The back half of a toy robot's hollow head closes the head and carries its loudspeaker. 100,000 are needed a year, for indoor use by children. Sizes are in mm from the head's centre, which lies on the seam.

- Front half: a 97 ball with a 2 wall, raised helmet plates and a seam lip 0.9 thick and 1.4 high.
- Its bosses carry 4.2 spigots and take 2.6 × 10 screws. Two are at 39.8 to each side, with an ear's 2 thick tongue between the halves. Two are at 19 to each side and 36.3 up, and end 11 ahead of the seam.
- Ears: blades 30 wide and 2 thick cross the seam at 44.3 to each side.
- Speaker: 36 across, 5.5 deep, rim 40 behind the seam, facing back. Its strap lies 33.5 behind the seam, with 2.3 × 7 screws 22.2 to each side.
- Body: a groove of radius 25.9, from 50.35 to 53.2 below the centre, holds the neck. It is cut in ribs that start 13.5 or more from the seam. A notch on each side, 10.3 wide, runs out to 30, and the head must not turn. Four wires pass through.
- A 70 N backward push at the forehead, 31 up, reaches the neck.

The shape is a deep double-curved shell with many fittings, so I mould it in ABS and let everything draw straight back from the seam. The wall is 2 mm, to match the front.

The screw tubes are 8.4 mm across, with sockets for the spigots and sunk wells for the heads. The upper two reach 11 mm through the seam, because the front's bosses end there.

The speaker drops into a ring with 0.15 mm of play a side and rests on a narrow lip. Behind it are 37 holes of 2.6 mm, 196 mm² in all, small enough to keep fingers off the cone. Two bosses take the strap.

At the neck a half flange of radius 25.6 mm, 2.4 to 2.9 mm thick with its draft, lies in the body's groove, with up to 0.5 mm of play at the back. The forehead push is 70 N × 83 mm = 5.8 N m, about 113 N at the flange's edge, so it runs all round. A key on each side, reaching 29 mm from the middle, stops the head turning.

The part in CadQuery (millimetres):

```python
"""Head rear. z = 0 is the floor, 203.7 below the head's centre; y runs back from the seam and x to the robot's left."""

import math
import cadquery as cq

WALL = 2.0  # head and body shells
THIN = 1.6  # under a screw's head
DRAFT = 1.0
PLAY = 0.15  # a side, round the speaker
LIP_W, LIP_H = 0.9, 1.4  # step in the seam
LEAD_IN = 0.3  # chamfer at the mouth of a spigot's socket
SCREW_D = 2.6
SPIGOT_D, SPIGOT_H, WELL_D, TUBE_D = 4.2, 1.2, 5.4, 8.4
SMALL_L = 7
SMALL_PILOT = 1.8
SMALL_BOSS = 5.0
SMALL_DEEP = SMALL_L - THIN + 0.5  # of a blind pilot
TONGUE_T = 2.0
EAR_BLADE = 30
HEAD_Z, HEAD_R, HEAD_SET = 203.7, 48.5, 1.0
HELMET_R, TEMPLE_R, HELMET_BLEND = 52, 50.2, 2.5
BROW, HELMET = [(-17, 28), (0, 27.5), (17, 28)], [(17.3, 28), (28.5, 50), (40, 90)]
TEMPLE = [[(25.5, 43), (33, 37), (40, 32.5)], [(40, 32.5), (51, 51), (59, 90)]]
CREST_END, CREST = [(-12, 47.5), (0, 46.5), (12, 47.5)], [(12, 47), (15, 64), (17, 90)]
CREST_TOP, CREST_RING, CREST_TUBE = 260, 26.5, 24
NECK_R, NECK_FOOT = 23.3, 150.5
NECK_FLANGE_R, NECK_FLANGE_TOP, NECK_KEY_X, NECK_KEY_W = 25.6, 153.4, 29, 10  # a flange holds the head down, and two keys stop it turning
HEAD_POSTS = [(39.8, HEAD_Z, TONGUE_T, 0), (19, 240, 0, -11)]  # x, z, gap, y
SPEAKER_Y = 40
STRAP_X = 22.2
SOUND_D = 2.6
SOUND_PITCH = 4.6
FOAM_GAP = 1.0
EAR_X = 44.3
SPEAKER_D = 36
SPEAKER_H = 5.5
STRAP_Y = SPEAKER_Y - SPEAKER_H - FOAM_GAP


def deep(x0, x1, z0, z1, y0, y1, draft=DRAFT):
    """A rectangle in x and z, extruded from y0 to y1 and narrowing on its way."""
    solid = (
        cq.Workplane("XZ")
        .center((x0 + x1) / 2, (z0 + z1) / 2)
        .rect(x1 - x0, z1 - z0)
        .extrude(abs(y1 - y0), taper=draft)
    )
    if y1 > y0:
        solid = solid.mirror("XZ")
    return solid.translate((0, y0, 0))


def rod(start, end, d, draft=0.0):
    """A round of diameter d at its start, widening by the draft."""
    start = cq.Vector(start)
    way = cq.Vector(end) - start
    if draft:
        end_r = d / 2 + way.Length * math.tan(math.radians(draft))
        solid = cq.Solid.makeCone(d / 2, end_r, way.Length, start, way)
    else:
        solid = cq.Solid.makeCylinder(d / 2, way.Length, start, way)
    return cq.Workplane(obj=solid)


def pair(shape):
    return shape.union(shape.mirror("YZ"))


def wells(x, z, gap, y):
    """The socket for the spigot, the screw's hole and the well that its head lies in."""
    mouth = y + gap / 2
    return [
        rod((x, mouth + SPIGOT_H, z), (x, y - 1, z), SPIGOT_D + 0.2, DRAFT),
        rod((x, mouth - 0.1, z), (x, mouth + LEAD_IN + 0.1, z), SPIGOT_D + 0.2 + 2 * LEAD_IN + 0.2, -45),
        rod((x, y, z), (x, y + 9, z), SCREW_D + 0.3),
        rod((x, mouth + SPIGOT_H + THIN, z), (x, 60, z), WELL_D, 0.6),
    ]


def on_head(side_angle, up_angle):
    a, e = math.radians(side_angle), math.radians(up_angle)
    return cq.Vector(math.sin(a), -math.cos(a) * math.cos(e), math.cos(a) * math.sin(e))


def bevel_cut(edge, low, high, bevel, inset):
    """What lies to the right of an edge of the helmet. The edge is the circle through three points, bevelled from the radius high down to low."""
    a, b, c = (on_head(*p) for p in edge)
    axis = (c - a).cross(b - a).normalized()
    angle = math.acos(axis.dot(a)) + math.radians(inset)
    top, foot = (
        cq.Vector(math.sin(t), math.cos(t), 0) * r
        for t, r in ((angle, high), (angle - math.radians(bevel), low))
    )
    inner, outer = foot + (foot - top) * 0.7, top + (top - foot) * 0.9
    profile = [(0, inner.y), (inner.x, inner.y), (outer.x, outer.y), (90, outer.y), (90, 90), (0, 90)]
    turned = cq.Workplane("XZ").polyline(profile).close().revolve(360, (0, 0, 0), (0, 1, 0))
    plane = cq.Plane(origin=(0, 0, 0), xDir=axis.cross(cq.Vector(0, 1, -1)).cross(axis), normal=axis)
    return cq.Workplane(obj=turned.val().moved(cq.Location(plane)))


def ball(radius):
    """A sphere with its poles along y."""
    return cq.Workplane(cq.Plane(origin=(0, 0, 0), xDir=(0, 0, -1), normal=(0, 1, 0))).sphere(radius)


def plate_on_head(top, edges, low, high, bevel, inset):
    for edge in edges:
        top = top.cut(bevel_cut(edge, low, high, bevel, inset))
    return top


def blended(plate):
    """A plate of the helmet, rounded where its top meets its bevels."""
    bevels = plate.faces("%CONE").edges().vals()
    top = plate.faces("%SPHERE or %TORUS").edges().vals()
    return plate.newObject([edge for edge in top if any(edge.isSame(b) for b in bevels)]).fillet(HELMET_BLEND)


def either_side(edge):
    return [edge, [(-a, e) for a, e in edge[::-1]]]


def before(y):
    """All that lies before y."""
    return cq.Workplane("XZ", origin=(0, y, 0)).rect(300, 300).extrude(150)


def head_form(wall=0.0):
    """Half the head and neck, or the room that a wall leaves in them; drawn facing forward, then mirrored to the rear."""
    inset, lift, seam = 0.8 * wall, CREST_TOP - HEAD_Z - CREST_RING - CREST_TUBE, wall - HEAD_SET
    helmet = plate_on_head(ball(HELMET_R - wall), [BROW, *either_side(HELMET)], HEAD_R - wall, HELMET_R - wall, 4.2, inset)
    temple = plate_on_head(ball(TEMPLE_R - wall), TEMPLE, HEAD_R - wall, TEMPLE_R - wall, 3.2, inset)
    temple = temple.intersect(cq.Workplane("YZ", origin=(16, 0, 0)).rect(300, 300).extrude(150))
    ring_plane = cq.Plane(origin=(0, 0, lift), xDir=(0, 0, -1), normal=(1, 0, 0))
    crest = cq.Workplane(obj=cq.Solid.makeTorus(CREST_RING, CREST_TUBE - wall).moved(cq.Location(ring_plane)))
    crest = plate_on_head(crest, [CREST_END, *either_side(CREST)], HELMET_R - wall, HELMET_R + 2.6 - wall, 2.8, inset / 2)

    form = ball(HEAD_R - wall)
    for plate in (temple, temple.mirror("YZ"), helmet, crest):
        plate = plate.intersect(before(seam + 1))
        form = form.union(plate if wall else blended(plate))
    neck_y, neck_z = 0.4 - HEAD_SET, NECK_FOOT - HEAD_Z - 1 - wall
    form = (
        form.union(rod((0, neck_y, neck_z), (0, neck_y, neck_z + 25), 2 * (NECK_R - wall)))
        .intersect(before(seam))
        .intersect(deep(wall - EAR_X + 0.1, EAR_X - 0.1 - wall, -80, 80, 5, -60, 0.6))
    )
    return form.translate((0, HEAD_SET, HEAD_Z)).mirror("XZ")


def seam_ring(inner, outer, y0, y1, by=0.0):
    """The lip round the head's seam, from the neck to the ears."""
    return (
        rod((0, y0, HEAD_Z), (0, y1, HEAD_Z), 2 * outer)
        .cut(rod((0, y0, HEAD_Z), (0, y1, HEAD_Z), 2 * inner))
        .cut(deep(by - 25, 25 - by, 140, 190, -5, 5, 0))
        .cut(deep(-60, 60, HEAD_Z - 23 + by, 270, -5, 5, 0))
    )


def head_half(fittings):
    """The shell: skin, room, posts, the slots for the ears, and the flange and keys on the neck."""
    room = head_form(WALL)
    for x, z, gap, y in HEAD_POSTS:
        room = room.cut(pair(rod((x, y + gap / 2, z), (x, 56, z), TUBE_D, 0.6)))
    for fitting in fittings:
        room = room.cut(fitting)

    keys = (
        cq.Workplane("XY", origin=(0, 0, NECK_FOOT - 1))
        .rect(2 * NECK_KEY_X, NECK_KEY_W)
        .extrude(160 - (NECK_FOOT - 1))
    )
    flange = (
        rod((0, -0.4, NECK_FOOT - 1), (0, -0.4, 160), 2 * NECK_FLANGE_R)
        .union(keys)
        .intersect(deep(-35, 35, NECK_FOOT - 0.6, NECK_FLANGE_TOP, 0, 30, 0.6))
    )
    slot_w = EAR_BLADE + 0.8
    slot = deep(EAR_X - 3, EAR_X + 1, HEAD_Z - slot_w / 2, HEAD_Z + slot_w / 2, -3, TONGUE_T / 2 + 0.25)
    return (
        head_form()
        .union(flange)
        .cut(room)
        .cut(deep(-35, 35, 140, NECK_FOOT + 0.3, 30, -2, 0.6))
        .cut(pair(slot))
    )


def sound_holes():
    return [(0, HEAD_Z)] + [
        (
            ring * SOUND_PITCH * math.sin(math.pi * k / 3 / ring + 0.1),
            HEAD_Z + ring * SOUND_PITCH * math.cos(math.pi * k / 3 / ring + 0.1),
        )
        for ring in (1, 2, 3)
        for k in range(6 * ring)
    ]


seat = (
    rod((0, SPEAKER_Y - 2, HEAD_Z), (0, 50, HEAD_Z), SPEAKER_D + 3.6, DRAFT)
    .cut(rod((0, SPEAKER_Y, HEAD_Z), (0, 30, HEAD_Z), SPEAKER_D + 2 * PLAY, DRAFT))
    .cut(rod((0, 51, HEAD_Z), (0, 30, HEAD_Z), SPEAKER_D - 3.8, DRAFT))
)
straps = pair(rod((STRAP_X, STRAP_Y, HEAD_Z), (STRAP_X, 50, HEAD_Z), SMALL_BOSS + 0.4, DRAFT))

head = head_half([seat, straps])
for x, z, gap, y in HEAD_POSTS:
    if y:  # where a boss would be too long to core, its tube reaches through the seam to meet it
        head = head.union(pair(rod((x, y, z), (x, 0, z), TUBE_D, 0.6)))
for post in HEAD_POSTS:
    for hole in wells(*post):
        head = head.cut(pair(hole))
head = head.cut(seam_ring(HEAD_R - WALL - 0.5, HEAD_R - WALL + 0.2 + LIP_W, -1, LIP_H + 0.1, 0.3))
head = head.cut(
    cq.Workplane("XZ", origin=(0, SPEAKER_Y, 0))
    .pushPoints(sound_holes())
    .circle(SOUND_D / 2)
    .extrude(-(52 - SPEAKER_Y))
)
head = head.cut(pair(rod((STRAP_X, STRAP_Y - 1, HEAD_Z), (STRAP_X, STRAP_Y + SMALL_DEEP, HEAD_Z), SMALL_PILOT)))

result = head
```
